On a sheet lifter, each end crossbar slides along the main beam to suit the sheet and is then clamped by hand. Please design the slider.

- **Beam:** 60 × 60 mm steel tube, 6 mm corner radii, powder-coated about 0.08 mm thick.
- **Crossbar:** 50 mm square tube at right angles under the beam. Its top face is fixed to the slider, 35 mm below the beam's axis.
- **Clamp:** an M8 star knob working horizontally from one side, through a weld nut whose pilot needs a 10.5 mm hole.

Two suction cups hang from the bar, 44 mm to one side of its centreline, and load it with up to 1,472 N together. A tilt of a degree or two does no harm, since the cups swivel. It works indoors, among oil and dust. Yearly need: 400.

A length of stock square tube already has the right shape, so the slider is sawn from 70 × 70 × 4 mm S235 and drilled once. Its 62 mm inside leaves 2 mm of play on the beam. It is powder-coated like the beam; four coats of 0.08 mm take about 0.3 of the play, and the rest lets it slide with dirt and weld distortion. Its underside comes 35 mm below the beam's axis, where the crossbar needs it.

It is 70 mm long. The 50 mm bar leaves a 10 mm ledge on each side for the weld. The offset cups tilt it with 1,472 × 44 = 65 Nm, which its ends take as a couple of about 930 N. Each end also carries half the load, 736 N, so the end nearer the cups bears on the beam's top with about 1,660 N and the other presses up against its underside with about 190 N. The play allows 2 mm in 70, or 1.6°, within what the cups forgive.

The 10.5 mm hole sits midway along one side wall for the weld nut's pilot.

The part in build123d (millimetres):

```python
"""Beam sleeve."""

from build123d import *

BEAM = 60
BAR = 50
SLEEVE_PLAY = 1
SLEEVE_WALL = 4
SLEEVE_R = 8
SLEEVE_L = 70
BEAM_SLEEVE, HOLDER = (size + 2 * (SLEEVE_PLAY + SLEEVE_WALL) for size in (BEAM, BAR))
KNOB_HOLE = 10.5


def tube_section(w, h, wall, r, plane):
    with BuildSketch(plane) as section:
        RectangleRounded(w, h, r)
        RectangleRounded(w - 2 * wall, h - 2 * wall, r - wall, mode=Mode.SUBTRACT)
    return section.sketch


size = BEAM_SLEEVE
length = SLEEVE_L

with BuildPart() as sleeve:
    extrude(tube_section(size, size, SLEEVE_WALL, SLEEVE_R, Plane.XZ), length / 2, both=True)
    with Locations(Location((-size / 2, 0, 0), (0, -90, 0))):
        Hole(KNOB_HOLE / 2, 2 * SLEEVE_WALL)

result = sleeve.part
```
